The lead of a tilting camera has to leave the head without being bent to and fro. It should pass along the tilt axis, through the pivot on the side away from the drive. Design that pivot; 30 are needed a year.

Along the axis, from the head's middle:

- 17.5 to 22: aluminium frame wall with an 8 mm hole, which must hold the pivot firmly.
- 24.7 to 29.7: ball bearing 8 × 16 × 5, inner ring 10.5 mm across; keep off the outer ring.
- 30.5: outer face of the fork's plate. The lead turns away beyond it, so nothing should stand proud.

The lead is 1.6 mm thick, gets its plug after threading, and twists as the head tilts through 120°. The head may be knocked with 50 N in any direction. The bearing is open to damp air.

The lead wants a wide bore and the bearing allows only 8 mm outside. A 5 mm bore leaves a 1.5 mm wall and gives the 1.6 mm lead room to twist freely.

The thin wall is strong enough for the knock. With 50 N acting 5.2 mm from the frame, the bending is 260 N mm on 42.6 mm³, or 6 MPa.

It is too thin for a heavy press fit. At 0.04 mm over the hole, the frame would squeeze the tube with about 130 MPa. That would make 2 × 130 × 8² / (8² − 5²), or about 430 MPa, at the bore, and annealed 303 yields at about 240. So I measure each reamed hole and turn the inner end 0.01 to 0.02 mm over it. The stress is then about 215 MPa at most, and even at 0.01 mm, 32 MPa on 106 mm² with a friction of 0.1 grips with about 340 N.

I turn it from 303 stainless and drill it through. It needs no milling, since it passes no torque. The inner end is drawn at 8.015 mm, the middle of that fit, and is pressed into the frame up to a 10.4 mm collar. The collar also stops the bearing's inner ring and stays clear of the outer one. The journal ends at 30.5, flush with the fork, so the lead can turn away at once. Short leads of 0.3 mm on both ends help the pressing.

The lead twists and turns away right at the bore's edges, and sharp ones could cut its jacket. So both edges have a radius of 0.5 mm, which I polish smooth.

The model, in build123d:

```python
"""Cable trunnion."""

from build123d import *

CHEEK_X = 25.5
CHEEK_T = 5
TILT_BEARING = (8, 16, 5)  # 688
TILT_LIP = 0.8
TILT_BEARING_X = CHEEK_X + CHEEK_T - TILT_LIP - TILT_BEARING[2]
TRUNNION_COLLAR = 10.4
TRUNNION_BORE = 5
TRUNNION_ROUND = 0.5  # at both mouths of the bore, polished, to spare the lead
CRADLE_X = 22
CRADLE_WALL = 4.5
TRUNNION_TIGHT = 0.015  # 0.01 to 0.02 over the measured hole; much more would crush the hollow plug


def turned(*points):
    """The half section (r, z) of a round piece, ready to revolve about z."""
    with BuildSketch(Plane.XZ) as section:
        with BuildLine():
            Polyline(*points, close=True)
        make_face()
    return section.sketch


def trunnion_section(end):
    """From the plug in the cradle over the collar to the journal's end (r, distance from the head's middle)."""
    start, journal, plug, lead = CRADLE_X - CRADLE_WALL, TILT_BEARING[0] / 2, (TILT_BEARING[0] + TRUNNION_TIGHT) / 2, 0.3
    return turned(
        (0, start), (plug - lead, start), (plug, start + lead), (plug, CRADLE_X), (TRUNNION_COLLAR / 2, CRADLE_X), (TRUNNION_COLLAR / 2, TILT_BEARING_X),
        (journal, TILT_BEARING_X), (journal, end - lead), (journal - lead, end), (0, end))


CABLE_TRUNNION_END = CHEEK_X + CHEEK_T

with BuildPart() as trunnion:
    revolve(trunnion_section(CABLE_TRUNNION_END), axis=Axis.Z)
    with Locations((0, 0, CABLE_TRUNNION_END)):
        Hole(TRUNNION_BORE / 2)
    fillet(trunnion.edges().filter_by(GeomType.CIRCLE).sort_by(SortBy.RADIUS)[:2], TRUNNION_ROUND)

result = trunnion.part
```
